The top of a sideboard is a thin steel sheet on a shallow frame. Members across the frame keep the sheet from sinking under heavy objects.

- They fit between the frame's two long sides, whose inner faces are 370 mm apart.
- The sheet's underside is 18 mm above the two body rails that carry the top. Those rails cross underneath, with centres 360 mm apart.
- Spacing along the top is 331.5 mm.
- An object of 60 kg may stand over half a metre of length. One member's worst share is 390 N, taken at mid-span.
- Sag at that load must stay under 1 mm, so that the surface looks flat.
- The members are hidden from above. Five go in each cabinet, 1,500 a year.
- The maker welds steel tube and sheet.

An 18 mm square tube fills the height between the body rails and the sheet, so the load passes straight down into the rails and does not hang on the end welds.

I take S235 with a 1 mm wall. The moment is 390 × 360/4 = 35 Nm; over 343 mm³ that gives 102 MPa, less than half the yield stress. The sag is 0.6 mm, inside the 1 mm limit. Each piece weighs about 0.19 kg.

The ends are sawn square at 370 mm to butt against the frame's long sides. The flat upper face gives the sheet a seat for welding. Nothing else is needed, so the piece has no holes and can go in any way up. Powder coating follows once the top is welded to the body.

CAD program (OpenSCAD, mm):

```openscad
// Top bearer.

$fn = 96;

DEPTH = 406;
DECK_T = 1;
TOP_EDGE = 19;
EDGE = TOP_EDGE - DECK_T;
EDGE_TUBE = [EDGE, EDGE, 1, 2];
TOP_BEARER_L = DEPTH - 2 * EDGE;
length = TOP_BEARER_L;

w = EDGE_TUBE[0];
h = EDGE_TUBE[1];
wall = EDGE_TUBE[2];
r = EDGE_TUBE[3];

module rounded_rect(w, h, r) {
    offset(r = r)
        square([w - 2 * r, h - 2 * r], center = true);
}

module tube() {
    linear_extrude(height = length, center = true)
        difference() {
            rounded_rect(w, h, r);
            // bore
            rounded_rect(w - 2 * wall, h - 2 * wall, r - wall);
        }
}

tube();
```
